- Closes the open side of a robot's shoulder casting, over cables and plugs that service staff must reach.
- Datum: the bend axis where it meets the machined seat; x runs along the arm, heights are outward.
- Seat outline: a round head of 98 mm radius that narrows into an arm 141 mm wide, ending square at x = 182.5.
- Threads: seven M4, on an 89 mm radius at ±62°, ±118° and 180° from the arm, and at x = 171.5, y = ±61.5. A gasket 1.2 mm thick when squeezed lies between.
- Inside: cables and plugs stand up to 17 mm above the seat, from x = 0 to 115 and out to y = ±50. Beyond that the cables, at most 14 mm high, dip below the seat by x = 140. Their strap, from x = 86 to 107, reaches y = ±60, with screw heads 6 mm above the seat.
- Parcels brush past and knock it; nothing may catch. Dust and damp wiping.
- Tooling: €15,000 at most.
- One an arm, 400 a year.

A deep closed shell at 400 a year, with little money for tooling, suits sand casting. A356 in a 4 mm wall takes knocks, and the sides have 3° of draft so that the pattern leaves the sand.

The outline follows the seat about 2.5 mm inside its edge. The dome stands 36 mm high over the axis and falls to 29 mm at the waist, which clears the plugs even near the sides, where it curves down. Toward the square end a flat slopes down by 16 mm over 44 mm and leaves an end face 9 mm high, so there is no tall edge to catch a parcel.

The seven screws sit in notches 12 mm wide that open outward, on seats 5 mm above the joint. Their heads stay within the outline and a straight key reaches them. Behind each notch the wall is thickened into a tapered boss. Only the joint face, the notches and the holes are machined.

The two notches at the square end also run out through the end face, 12 mm wide and at the same 5 mm height. Open to the side alone, they would leave a fin beside the end face, 1.6 mm thick and about 4.5 mm high, which runs out to a sharp edge at each corner. A knock could bend or break it, and then it would catch.

The model, in CadQuery:

```python
"""S cover. z = 0 is its joint face, which lies on the squeezed gasket, 1.2 mm above the machined seat."""

import math
import cadquery as cq

RIM, CORNER = 2.5, 8  # white rim round a cover; corners of a cover's square end
COVER_WALL = 4
COVER_SEAT = 5
COVER_INSET = 6.5
COVER_HOLE = 4.5  # for M4
NOTCH = 12

HEAD = 98  # radius
ARM = (68, 180, 120)  # the cover's outline: half width, length, radius of the waist
DOME = (36, 29, 25, 44)  # the cover's height at the axis, at the waist and at the end; length of its flat
SCREWS = (62, 118, 180)  # degrees from the arm, round the cover's head

DOME_STEPS = (0.12, 0.2, 0.3, 0.4, 0.5, 0.6, 0.7, 0.8, 0.87, 0.93, 0.97, 0.99)
COVER_FULLNESS, COVER_DRAFT, COVER_STOCK = 2.8, 3, 1.5


def polar(radius, angle):
    return radius * math.cos(math.radians(angle)), radius * math.sin(math.radians(angle))


def section(x, half, height, bottom):
    """The outline across X, on a flat bottom: a fullness of 2 is an ellipse and 3 a full one; it leans in from its widest line by the draft."""
    n = COVER_FULLNESS
    lean = min(math.tan(math.radians(COVER_DRAFT)) * height, 0.6 * half)
    turns = [i * math.pi / 400 for i in range(401)]
    rise = [math.sin(t) ** (2 / n) if 0 < i < 400 else 0 for i, t in enumerate(turns)]
    fine = [cq.Vector(x, (half - lean * r) * math.copysign(abs(math.cos(t)) ** (2 / n), math.cos(t)), bottom + height * r) for t, r in zip(turns, rise)]
    run = [0]
    for a, b in zip(fine, fine[1:]):
        run.append(run[-1] + (b - a).Length)
    points = [fine[0]]
    for step in range(1, 12):
        s = run[-1] * step / 12
        i = sum(r <= s for r in run) - 1
        points.append(fine[i] + (fine[i + 1] - fine[i]) * ((s - run[i]) / (run[i + 1] - run[i])))
    points.append(fine[-1])
    ways = [cq.Vector(0, -lean, way * height).normalized() * (run[-1] / 12) for way in (1, -1)]
    arch = cq.Edge.makeSpline(points, tangents=ways, parameters=list(range(13)), scale=False)
    base = cq.Edge.makeLine(fine[-1], fine[0])
    return cq.Wire.assembleEdges([arch, base])


def even(rows, count):
    """Rows at even steps, on curves that pass through the given ones and never overshoot them."""
    steps = [math.hypot(b[0] - a[0], max(abs(v - u) for u, v in zip(a[1:], b[1:]))) for a, b in zip(rows, rows[1:])]
    rates = [[(v - u) / h for u, v in zip(a, b)] for a, b, h in zip(rows, rows[1:], steps)]
    slopes = [rates[0], *([2 * p * q / (p + q) if p * q > 0 else 0 for p, q in zip(a, b)] for a, b in zip(rates, rates[1:])), rates[-1]]
    out = []
    for i in range(count):
        s, k = i * sum(steps) / (count - 1), 0
        while k < len(steps) - 1 and s > steps[k]:
            s, k = s - steps[k], k + 1
        t, h = s / steps[k], steps[k]
        out.append([(1 + 2 * t) * (1 - t) ** 2 * a + t * (1 - t) ** 2 * h * p + t * t * (3 - 2 * t) * b + t * t * (t - 1) * h * q for a, b, p, q in zip(rows[k], rows[k + 1], slopes[k], slopes[k + 1])])
    return out


def keyhole_sizes(grow):
    """Head radius, half width, length and waist radius, and x of the waist's centre."""
    head, half, length, waist = HEAD - RIM + grow, ARM[0] + grow, ARM[1] + grow, ARM[2] - grow
    return head, half, length, waist, math.sqrt((head + waist) ** 2 - (half + waist) ** 2)


def half_width(x, grow=0):
    head, half, _, waist, centre = keyhole_sizes(grow)
    if x < centre * head / (head + waist):
        return math.sqrt(head ** 2 - x ** 2)
    return half + waist - math.sqrt(waist ** 2 - max(centre - x, 0) ** 2)


def cover_screws():
    """Where each screw stands, and the way its notch opens."""
    corner = (ARM[1] - COVER_INSET - 2, ARM[0] - COVER_INSET, 90)
    one_side = [(*polar(HEAD - RIM - COVER_INSET, angle), angle) for angle in SCREWS] + [corner]
    return one_side + [(x, -y, -angle) for x, y, angle in one_side if angle != 180]


def cover_rows(wall):
    """Rows of (x, half width, height)."""
    bottom = -COVER_STOCK - bool(wall)
    head, half, length, _, centre = keyhole_sizes(-wall)
    crown, waist, tail = (h - wall - bottom for h in DOME[:3])
    rows = [(-head * math.sqrt(1 - f * f), head * f, crown * (1 - (1 - f * f) ** (COVER_FULLNESS / 2)) ** (1 / COVER_FULLNESS)) for f in DOME_STEPS]
    rows += [(x, half_width(x, -wall), waist + (crown - waist) * (1 + math.cos(math.pi * x / centre)) / 2) for x in (centre * i / 8 for i in range(9))]
    corner = CORNER - wall / 2
    rows += [(length - corner * (1 - math.sin(t)), half - corner * (1 - math.cos(t)), tail - corner * (1 - math.cos(t))) for t in map(math.radians, (0, 25, 50, 70))]
    return rows


def beyond(origin, normal, offset=0):
    """A block that fills the far side of a plane."""
    return cq.Workplane(cq.Plane(origin, (0, 1, 0), normal)).workplane(offset=offset).rect(1000, 1000).extrude(500)


def cover_dome(wall=0):
    """The outside, down to the rim's stock; with a wall, the room inside."""
    bottom = -COVER_STOCK - bool(wall)
    smooth = cq.Solid.makeLoft([section(*row, bottom) for row in even(cover_rows(wall), 36)])
    length, run = ARM[1], DOME[3]
    drop = DOME[2] - COVER_SEAT - 4
    return (
        cq.Workplane(obj=smooth)
        # The sloping flat at the square end
        .cut(beyond((length, 0, DOME[2] - drop), (drop, 0, run), -wall))
        .cut(beyond((length - wall - 0.6, 0, 0), (1, 0, math.tan(math.radians(COVER_DRAFT)))))
    )


screws = cover_screws()
holes = [(x, y) for x, y, _ in screws]

# With a boss behind each notch
hollow = cover_dome(COVER_WALL)
for x, y in holes:
    boss = cq.Solid.makeCone(NOTCH / 2 + 2.6, NOTCH / 2 + 4.4, DOME[0], pnt=cq.Vector(x, y, -4))
    hollow = hollow.cut(cq.Workplane(obj=boss))

cover = cover_dome().cut(hollow).cut(beyond((0, 0, 0), (0, 0, -1)))

# The two at the square end also run out through the end face, or a thin fin would stand at each corner
notches = screws + [(x, y, 0) for x, y in holes if x > ARM[1] - NOTCH]
for x, y, angle in notches:
    notch = (
        cq.Workplane("XY", origin=(x, y, COVER_SEAT))
        .transformed(rotate=(0, 0, angle))
        .center(NOTCH, 0)
        .slot2D(3 * NOTCH, NOTCH)
        .extrude(DOME[0])
    )
    cover = cover.cut(notch)

cover = cover.cut(
    cq.Workplane("XY", origin=(0, 0, -1)).pushPoints(holes).circle(COVER_HOLE / 2).extrude(COVER_SEAT + 2)
)

result = cover
```
